The robot's column has two upright slots in its front, in which the plates that carry the torso run up and down. At the foot of each slot one can see inside. Close that end.

Each slot is 19 mm wide, between a fixed centre cover and the lip of a side cover. Measured back from the column's front face, the lip's flat runs from 3 to 14, and the centre cover's side from 5 to 16. The side cover is taken off for service while the centre cover stays, so the closure must come away with the side cover.

Heights are from the floor: the side cover starts at 320, the base's roof meets the slots at 346, and the moving plate comes down to 535. Nothing may be trapped under it; leave at least the 25 mm that a finger needs.

No load. Two per robot, 200 a year.

A plain block does this, glued to the side cover's lip so that it leaves with that cover. It is 18.4 wide in the 19 slot. With a thin glue line on the lip, a little over 0.5 mm stays free on the other side, and the cover can be drawn off without rubbing the centre cover.

It is 8 deep and sits 6 to 14 mm behind the column's face. There it lies wholly against the flat of the lip, and the slot still reads as a continuous shadow line. It is 55 high. Set at 338, it starts 8 mm below the roof, so no gap shows, and ends at 393. The moving plate stops 142 mm above that, far more than a finger needs.

The upright edges have a 1 mm radius. I print it solid in nylon powder and paint it with the covers; a mould for 200 small blocks would cost more than the blocks.

The model, in OpenSCAD:

```openscad
// Lower slot plug. Its lower end is at z = 0, which sits 338 above the floor; the column's front face is at y = 5, and y runs back from there.

$fn = 96;

COLUMN_FRONT = 5;
SLOT_PLUG_W = 18.4;
high = 55;

module block(x0, x1, y0, y1, z0, z1, radius = 0) {
    translate([x0, y0, z0])
        linear_extrude(z1 - z0)
            offset(r = radius)
                offset(delta = -radius)
                    square([x1 - x0, y1 - y0]);
}

block(-SLOT_PLUG_W / 2, SLOT_PLUG_W / 2, COLUMN_FRONT + 6, COLUMN_FRONT + 14, 0, high, radius = 1);
```
